The lift column of a spraying robot needs a front cover. Behind it, vertical strips close most of the column, and two webs that carry the arm travel up and down between them. Heights are from the cover's foot, widths from its middle, depths from its front face.

- Cover height 1,165. It joins two flat side sheets, 2 thick, with outer faces at ±143 and front edges 38 back.
- The webs pass through at 64 to 74 on both sides, sweeping heights 89 to 855.
- The strips lie against the cover's back, out to ±105, from height 25 to 929. No gap may show past them.
- Their screws, with 9 mm heads at 0 and ±90 and heights 60, 477 and 907, must be reachable with the cover on.
- A flat sign 246 wide and 66 high goes at the top.
- Jet splash; 40 a year.

The cover carries no arm load, so 2 mm 5052 sheet is enough: light, weldable and safe in the wet. One large window serves both webs and all the strip screws. It is 202 wide and runs from height 42 to 926. The strips then lap behind its edge by 4 mm at the sides, 3 at the top and 17 at the bottom, while every screw head stays at least 6 mm inside it.

So large a hole leaves narrow posts, and folding stiffens them. Each side has two 45° bends, which form an 18 mm bevel and a 20 mm return that meets the side sheet edge to edge for welding. After the bends the front is still flat over 246.7 mm, just enough for the sign. Window and outline are laser-cut flat; then the four bends, with a 2 mm inside radius, run the full height.

The part in OpenSCAD (millimetres):

```openscad
// Hood front. z runs up and y to the back; the cover's foot is at z = 360 and its front face at y = -37.

$fn = 96;

DECK = 360;
HOOD_HALF = 143;
HOOD_FRONT = -37;
HOOD_TOP = 1525;
HOOD_T = 2;
HOOD_BEVEL = 18;
HOOD_SEAM = 1;
WINDOW_HALF = 101;
WINDOW = [402, 1286];
HOOD_INSIDE = HOOD_FRONT + HOOD_T;
BEND = HOOD_T;  // inner radius of the bends
eps = 0.01;

// The hood's plan, filled and run on past the seam, with its corners rounded to r about the bends' centres.
module plan(r) {
    back = HOOD_SEAM + 2 * (BEND + HOOD_T);
    offset(r = r)
        offset(delta = -(BEND + HOOD_T))
            polygon([
                [-HOOD_HALF, back],
                [-HOOD_HALF, HOOD_FRONT + HOOD_BEVEL],
                [-HOOD_HALF + HOOD_BEVEL, HOOD_FRONT],
                [HOOD_HALF - HOOD_BEVEL, HOOD_FRONT],
                [HOOD_HALF, HOOD_FRONT + HOOD_BEVEL],
                [HOOD_HALF, back]
            ]);
}

// The section of the bent sheet, open at the back.
module folded() {
    intersection() {
        difference() {
            plan(BEND + HOOD_T);
            plan(BEND);
        }
        translate([-HOOD_HALF - 1, HOOD_FRONT - 1])
            square([2 * HOOD_HALF + 2, HOOD_SEAM - HOOD_FRONT + 1]);
    }
}

module block(x, y, z) {
    translate([x[0], y[0], z[0]])
        cube([x[1] - x[0], y[1] - y[0], z[1] - z[0]]);
}

difference() {
    translate([0, 0, DECK])
        linear_extrude(height = HOOD_TOP - DECK)
            folded();
    block([-WINDOW_HALF, WINDOW_HALF], [HOOD_FRONT - eps, HOOD_INSIDE + eps], WINDOW);
}
```
